A breaker's arc chamber is a square plastic box in two half shells, and its joint, which runs up the middle of both side walls, must be covered beside the arc, which burns for a fraction of a second at up to 16 kA. Inside, the box is 67 mm from front to rear and 69 mm from side to side at the joint, narrowing to 68.3 at the front and rear walls, where ledges leave a height of 40.2 mm; the middle must stay free for a 16 mm contact rod. Two shields go into each chamber before the second shell closes it, which makes 12,000 a year.

A plastic joint next to an arc needs a cover that spreads heat quickly, so the shield is 1 mm copper. It is a U: the web lies over the joint, and the two legs run along the front and rear walls.

Two of these U's face each other and make a complete square, so one part does both sides. Their legs end 0.7 mm apart in the middle of the front and rear walls, where there is no joint to cover. The U is 66.4 mm wide in the 67 mm box, and each leg is 33.75 mm long from the web's outer face to its tip. Its web stands 34.1 mm from the chamber's middle, just inside the narrowest part of the tapering side wall.

A folded U and the moulded box each vary by about 0.2 mm either way. A U 66.9 mm wide with legs of 34.05 mm would fill the box more closely, but it could come out 0.3 mm too wide, and two U's end to end 0.4 mm too long, and then the shells wouldn't close. With the sizes chosen, the widest U still has 0.2 mm of play in the smallest box, and so have the two longest end to end.

The height is 39.7 mm, so the ledges hold the shield up and down with 0.5 mm of play, and no fastener is needed. The gap between the ledges varies by about 0.2 mm either way and the blank by 0.1 mm, so a shield 40 mm high could come out 0.1 mm too tall to go in. At 12,000 a year a blanking die pays. The pieces are folded after blanking and tumbled, which takes off the burrs.

The part in OpenSCAD (millimetres):

```openscad
// Chamber shield.

$fn = 96;

CHAMBER = [69, 67];
LINER_T = 1;
LINER_HIGH = 39.7;  // the ledges leave 40.2
LINER_X = CHAMBER[0] / 2 - 0.4;

eps = 0.01;

// A channel's section with its lower corners rounded by r about the bends' axes.
module channel(web, axis_z, r, top) {
    hull() {
        for (s = [-1, 1])
            translate([s * web, axis_z]) circle(r);
        translate([-web - r, axis_z]) square([2 * (web + r), top - axis_z]);
    }
}

// Covers the shells' joint beside the arc; two make a square between the ledges.
// The web's outer face lies on z = 0, the legs point along +z to the chamber's middle, and y runs up the chamber.
module chamber_shield() {
    t = LINER_T;
    web = CHAMBER[1] / 2 - 0.3 - 2 * LINER_T;  // 0.3 of play a side, as fold and moulding vary
    top = LINER_X - 0.35;  // leaves 0.7 between the legs of two shields
    rotate([90, 0, 0])
        linear_extrude(LINER_HIGH, center = true)
            difference() {
                channel(web, 2 * t, 2 * t, top);
                channel(web, 2 * t, t, top + eps);
            }
}

chamber_shield();
```
